- Side wall of a tracked robot's hull, left and right; 24 a year. It carries axles, chain drive and track nose.
- Datum: ground at mid-wheelbase; x rearward, z up, mm.
- Hull tub: 3 mm sheet, z 60 to 125; its wall lies in sealant against the plate's inner face and keeps the water out.
- Axle housings: 51.94 spigots with a 49 × 1.5 O-ring, at x ±270, z 90; four M5 on a 61 circle, at 45°.
- Cross members: M6, x ±6 and ±312, z 76 and 100.
- Pod bars: M5, x ±167.5 and ±182.5, z 77. Roller posts: M6, x −108 and 152, z 53.
- Motor, left: M6, x 156.3 (z 76, 104) and 236.3 (z 90). Right: 76.2 further forward.
- Nose strut, rising 30° from the front axle: M6 at 132 and 160; jack block M5 at 98, ±10 across.
- Deck at z 127, with its ends at x ±325: M5 from above, x ±8, ±78, ±156, ±234 and ±312, and 29 for the battery strap.
- Two M12 glands: x −145 and −125, z 84.
- Load: 1.2 kN across the nose, 210 from the axle. Mud and water.

Nearly every interface is a hole in one plane, so this is a flat plate: 10 mm 6061-T6, laser-cut, with the axle bores finished on a router. The thickness also gives the top edge room for the deck's M5 threads.

One plate serves both sides. It has both motors' hole patterns, and each 52 mm bore opens to 53 mm at both faces, at 18°, so the O-ring, 52.6 mm over its groove, enters from either side without being cut.

The nose is 40 mm deep. At the jack-block holes, 112 mm from the load, it bears 1,200 × 112 / 2,100 mm³ = 64 MPa. Its weakest section is the neck behind them, from the rounded corner at x −330, z 127 to the underside, 27.9 mm deep and 133 mm from the load: 1,200 × 133 / 1,290 mm³ = 124 MPa, well below the yield of 240 MPa. Cracks can start in a sharp corner there, and a radius of 1 mm would still multiply the stress by about 2.8, past the yield. So the corner has a radius of 5 mm, which multiplies it by about 1.6, to 198 MPa, and ends 0.9 mm before the deck.

The lower edge drops to z 42 only between x −128 and 172, to surround the post holes. Elsewhere it stays at 52 for ground clearance. Five windows between the hole groups save weight.

The model, in FreeCAD:

```python
"""Side plate."""

import FreeCAD as App
import Part
from FreeCAD import Vector
from math import acos, cos, radians, sin, tan

PITCH = {2.5: 0.45, 3: 0.5, 4: 0.7, 5: 0.8, 6: 1, 8: 1.25, 12: 1.5, 16: 1.5, 24: 1.5}  # from 12 on they are gland threads
CLEAR = {2.5: 2.9, 3: 3.4, 4: 4.5, 5: 5.5, 6: 6.6, 8: 9}
SIDES = (-1, 1)
AXLE_X, WHEEL_R, BELT_T, CLEAT_H = 270, 78, 8, 4
AXLE_Z = WHEEL_R + BELT_T + CLEAT_H
NOSE_ANGLE = 30
STRUT_W = 40
STRUT_BOLTS = (132, 160)
JACK_AT = 98
JACK_BOLT = 10
CARTRIDGE_D = 52
CARTRIDGE_BOLT_R = 30.5
SEAL_LEAD, SEAL_LEAD_ANGLE, SEAL_BLEND = 1.5, 18, 1  # its lead-in, to ISO 3601-2: length, angle, and radius into the bore
SEAL_MOUTH = CARTRIDGE_D + 2 * SEAL_LEAD * tan(radians(SEAL_LEAD_ANGLE))
DRIVE_PITCH = 9.525
DRIVE_LINKS = (7, 15)
BRACKET_BOLTS = [(47, -14), (47, 14), (-33, 0)]
HULL_X = 325
HULL_TOP = 125
SIDE_T = 10
GASKET_GAP = 2
SIDE_TOP = HULL_TOP + GASKET_GAP
MEMBER_X = (-312, -6, 6, 312)
MEMBER_BOLT_Z = (76, 100)
EDGE_BOLT_X = [78 * k for k in range(-4, 0)] + [-8, 8] + [78 * k for k in range(1, 5)]
OUTRIGGER_X = 175
OUTRIGGER_Z = 77
OUTRIGGER_BOLT = 7.5
POST_X = (-108, 152)
POST_Z = 53
POST_LOW = 42
STRAP_X = 29
SIDE_GLANDS = [(-145, 84), (-125, 84)]
X, Y, Z = Vector(1, 0, 0), Vector(0, 1, 0), Vector(0, 0, 1)


def polar(r, angle, centre=(0, 0)):
    return centre[0] + r * cos(radians(angle)), centre[1] + r * sin(radians(angle))


def bolt_circle(r, count, first=0):
    return [polar(r, first + 360 * k / count) for k in range(count)]


def outline(*corners):
    """A polygon through corners (x, y), or (x, y, radius) where they are rounded."""
    turns = []
    for before, here, after in zip(corners[-1:] + corners[:-1], corners, corners[1:] + corners[:1]):
        p = Vector(here[0], here[1], 0)
        r = sum(here[2:])
        if not r:
            turns.append((p,))
            continue
        u, v = ((Vector(q[0], q[1], 0) - p).normalize() for q in (before, after))
        half = acos(u.dot(v)) / 2
        middle = (u + v).normalize() * (r / sin(half) - r)
        turns.append((p + u * (r / tan(half)), p + middle, p + v * (r / tan(half))))
    edges = []
    for a, b in zip(turns, turns[1:] + turns[:1]):
        if len(a) == 3:
            edges.append(Part.Arc(*a).toShape())
        edges.append(Part.LineSegment(a[-1], b[0]).toShape())
    return Part.Face(Part.Wire(edges))


def oblong(x0, x1, y0, y1, r=0):
    return outline((x0, y0, r), (x1, y0, r), (x1, y1, r), (x0, y1, r))


def slab(face, z0, z1):
    """Extrudes a face between two levels."""
    return face.translated(Z * z0).extrude(Z * (z1 - z0))


def through(points, d):
    """Cutters for holes through the plate."""
    return [Part.makeCylinder(d / 2, 2 * SIDE_T, Vector(x, y, -SIDE_T)) for x, y in points]


def tapped(places, m, depth):
    """Cutters for blind threads in the top edge; the tap drill goes three pitches further."""
    return [Part.makeCylinder(m / 2, depth, p, -Y).fuse(
                Part.makeCylinder((m - PITCH[m]) / 2, 3 * PITCH[m], p - Y * depth, -Y))
            for p in places]


FRONT_AXLE, REAR_AXLE = (-AXLE_X, AXLE_Z), (AXLE_X, AXLE_Z)
MOTOR_X = [AXLE_X - links * DRIVE_PITCH for links in DRIVE_LINKS]
MEMBER_BOLTS = [(x, z) for x in MEMBER_X for z in MEMBER_BOLT_Z]
OUTRIGGER_BOLTS = [(s * OUTRIGGER_X + k * OUTRIGGER_BOLT, OUTRIGGER_Z) for s in SIDES for k in SIDES]
CARTRIDGE_BOLTS = bolt_circle(CARTRIDGE_BOLT_R, 4, 45)
MOTOR_BOLTS = [[(x - u, AXLE_Z + v) for u, v in BRACKET_BOLTS] for x in MOTOR_X]  # left and right


def nose(along, across=0):
    """A point (x, z) of the nose strut, measured from the front axle."""
    return polar(across, 90 - NOSE_ANGLE, polar(along, 180 - NOSE_ANGLE, FRONT_AXLE))


def make_side_plate():
    """Drawn as seen from the left: x is the brief's x, y is its z, and z = 0 lies at mid-thickness. Its nose carries the strut. One plate serves both sides, so each axle bore leads the O-ring in from both faces."""
    tip, skirt, half = STRUT_BOLTS[1] + 16, POST_LOW, SIDE_T / 2
    section = outline((0, -half), (SEAL_MOUTH / 2, -half), *((CARTRIDGE_D / 2, s * (half - SEAL_LEAD), SEAL_BLEND) for s in SIDES), (SEAL_MOUTH / 2, half), (0, half))
    bore = section.rotated(Vector(0, 0, 0), X, 90).revolve(Vector(0, 0, 0), Z, 360)
    plate = slab(outline((HULL_X, SIDE_TOP), (-HULL_X - 5, SIDE_TOP, 5), (*nose(JACK_AT - 12, STRUT_W / 2), 4), (*nose(tip, STRUT_W / 2), 12),  # the neck's radius ends before the deck
                         (*nose(tip, -STRUT_W / 2), 12), (*nose(JACK_AT - 14, -STRUT_W / 2), 20), (-HULL_X, 52, 10), (-150, 52, 10), (-128, skirt, 10),
                         (172, skirt, 10), (194, 52, 10), (HULL_X, 52, 10)), -SIDE_T / 2, SIDE_T / 2)
    cuts = [bore.translated(Vector(x, z, 0)) for x, z in (FRONT_AXLE, REAR_AXLE)]
    cuts += through([(a[0] + x, a[1] + z) for a in (FRONT_AXLE, REAR_AXLE) for x, z in CARTRIDGE_BOLTS], 5)
    cuts += through(MEMBER_BOLTS + [(x, POST_Z) for x in POST_X], CLEAR[6])
    cuts += through(OUTRIGGER_BOLTS + [nose(JACK_AT, k * JACK_BOLT) for k in SIDES], CLEAR[5])
    cuts += through([nose(u) for u in STRUT_BOLTS] + MOTOR_BOLTS[0] + MOTOR_BOLTS[1], 6)
    cuts += through(SIDE_GLANDS, 12)
    for x0, x1, z in ((-104, -20, 68), (20, 68, 56), (92, 140, 56), (-232, -196, 64), (196, 220, 64)):  # lightening windows
        cuts.append(slab(oblong(x0, x1, z, 106, 8), -SIDE_T, SIDE_T))
    cuts += tapped([Vector(x, SIDE_TOP, 0) for x in (*EDGE_BOLT_X, STRAP_X)], 5, 13)
    return plate.cut(cuts)


result = make_side_plate()
Part.show(result)
```
